Six small solenoid valves switch gas in our sampler. Put them on one body, to save pipes and leak points. 200 a year.

Each valve is 15 mm wide and 28 mm long, with two M3 screws 21 mm apart. Measured from its centre, the inlet is 4 mm to the left and the outlet 4 mm to the right and 5 mm back.

- Valves 1 to 3 share helium at 4 bar, which enters at the left end. Each outlet is needed at front and rear.
- Valve 4 switches dry air at 5 bar, from the rear to a front outlet. The same air also leaves unswitched at the front.
- Valve 5 connects at the rear, valve 6 at front and rear. Both open into a common vent at the right end. These two valves shut against pressure from either side.

All fittings are M5, with an 8 mm hexagon. The body stands on a sheet floor, held by two M4 screws from below, 112 mm apart along the row and 18 mm across. Room temperature.

Straight drilled holes can do all of this if the three gases stay apart, so I lay the passages out on two levels. The body is a 122 x 30 x 28 mm bar of 6061, milled and anodised, with the valves 18 mm apart along the top.

The supply level is at z 15. A 4.2 mm gallery from the left end feeds valves 1 to 3 and stops at x 48. Another from the right end collects valves 5 and 6 and stops at x 80. It lies under their inlets, so gas runs backwards through these two; a valve that shuts only one way would leak there. The air passage crosses between them at x 64, with about 14 mm of metal on each side.

The outlets cross at z 6, which leaves 4.8 mm below the galleries. Holes of 2 mm join each valve to both levels. Those to the outlets pass 1.9 mm beside the gallery.

Every passage ends in an M5 port that takes a fitting, so none needs a plug. The M4 threads are blind and only 7 mm deep.

CAD program (build123d, mm):

```python
"""Manifold. Helium feeds the first three solenoids from the left. The fourth takes dry air from behind, as does the unswitched outlet, PURGE_PORT.
The last two open into the right gallery, which is the common vent."""

from build123d import *

UP, DOWN, FORE, AFT, EAST, WEST = (0, 0, 1), (0, 0, -1), (0, -1, 0), (0, 1, 0), (1, 0, 0), (-1, 0, 0)
HOME = Location()
CORNER, FOOT = (Align.MIN,) * 3, (Align.CENTER, Align.CENTER, Align.MIN)
CUT = Mode.SUBTRACT
PITCH = {3: 0.5, 4: 0.7, 5: 0.8, 6: 1}  # ISO metric coarse


def facing(way, *points, x=None):
    """A place at each point, with its z along way: a screw there has its head on that side."""
    return [Location(Plane(p, x_dir=x or ((0, 1, 0) if abs(way[0]) == 1 else (1, 0, 0)), z_dir=way)) for p in points]


def on(place, *points, way=UP):
    """The same for points given in a piece's own coordinates."""
    return [place * p for p in facing(way, *points)]


SKIRT = 8
BASE_T = 2
FLOOR = SKIRT + BASE_T
MANIFOLD, STATIONS, GALLERY_Z, OUTLET_Z, PORT_OFF, SOLENOID_HOLES = (122, 30, 28), [14 + 18 * k for k in range(6)], 15, 6, 4, 21
DESORB, COLUMN, FLUSH, AIR, TRAP_VENT, TUBE_VENT = STATIONS
MANIFOLD_AT = Pos(-120, 250, FLOOR)
SOLENOIDS = [MANIFOLD_AT * Pos(x, 0, MANIFOLD[2]) for x in (DESORB, COLUMN, FLUSH, TRAP_VENT, TUBE_VENT, AIR)]
FRONT_PORT, REAR_PORT = ({x: on(MANIFOLD_AT, (x + PORT_OFF, way[1] * MANIFOLD[1] / 2, OUTLET_Z), way=way)[0] for x in STATIONS} for way in (FORE, AFT))
PURGE_PORT, AIR_PORT = (on(MANIFOLD_AT, (AIR - PORT_OFF, way[1] * MANIFOLD[1] / 2, GALLERY_Z), way=way)[0] for way in (FORE, AFT))
CARRIER_PORT, VENT_PORT = on(MANIFOLD_AT, (0, 0, GALLERY_Z), way=WEST) + on(MANIFOLD_AT, (MANIFOLD[0], 0, GALLERY_Z), way=EAST)
PIPE_PORTS = [FRONT_PORT[DESORB], *[REAR_PORT[x] for x in STATIONS if x != AIR], CARRIER_PORT, VENT_PORT]
CAPILLARY_PORTS, HOSE_PORTS, TRANSDUCER_AT = [FRONT_PORT[COLUMN], FRONT_PORT[FLUSH]], [FRONT_PORT[AIR], AIR_PORT], FRONT_PORT[TUBE_VENT]
SOLENOID_SCREWS = [s for v in SOLENOIDS for s in on(v, (0, -SOLENOID_HOLES / 2, 10), (0, SOLENOID_HOLES / 2, 10))]
MANIFOLD_SCREWS = on(MANIFOLD_AT, (5, -9, -BASE_T), (MANIFOLD[0] - 5, 9, -BASE_T), way=DOWN)


def block(x0, x1, y0, y1, z0, z1, mode=Mode.ADD):
    with Locations((min(x0, x1), min(y0, y1), min(z0, z1))):
        Box(abs(x1 - x0), abs(y1 - y0), abs(z1 - z0), align=CORNER, mode=mode)


def boss(d, z0, z1, places=(HOME,), mode=Mode.ADD):
    with Locations(*[(p if isinstance(p, Location) else Pos(*p)) * Pos(0, 0, z0) for p in places]):
        Cylinder(d / 2, z1 - z0, align=FOOT, mode=mode)


def drill(places, d, depth, at=HOME, skip=0):
    """A hole under each place, beginning skip below it, in the piece that stands at at."""
    boss(d, -skip - depth, -skip, [at.inverse() * p for p in places], CUT)


def tap(places, d, depth, at=HOME, skip=0):
    """A blind thread, drilled three pitches deeper."""
    drill(places, d, depth, at, skip)
    drill(places, d - PITCH[d], depth + 3 * PITCH[d], at, skip)


length, w, h = MANIFOLD
with BuildPart() as p:
    block(0, length, -w / 2, w / 2, 0, h)
    drill(PIPE_PORTS + CAPILLARY_PORTS + HOSE_PORTS + [PURGE_PORT, TRANSDUCER_AT], 5, 6, MANIFOLD_AT)  # M5 ports
    drill([FRONT_PORT[x] for x in (DESORB, COLUMN, FLUSH, TUBE_VENT)] + [PURGE_PORT], 4.2, w, MANIFOLD_AT)
    drill([FRONT_PORT[AIR]], 4.2, w / 2 + 7, MANIFOLD_AT)
    drill([REAR_PORT[TRAP_VENT]], 4.2, w / 2 - 2, MANIFOLD_AT)
    drill([CARRIER_PORT], 4.2, FLUSH - PORT_OFF + 2, MANIFOLD_AT)
    drill([VENT_PORT], 4.2, length - TRAP_VENT + PORT_OFF + 2, MANIFOLD_AT)
    drill(facing(UP, *[(x - PORT_OFF, 0, h) for x in STATIONS]), 2, h - GALLERY_Z)
    drill(facing(UP, *[(x + PORT_OFF, 5, h) for x in STATIONS]), 2, h - OUTLET_Z)
    tap(SOLENOID_SCREWS, 3, 7, MANIFOLD_AT, 10)
    tap(MANIFOLD_SCREWS, 4, 7, MANIFOLD_AT, BASE_T)

result = p.part
```
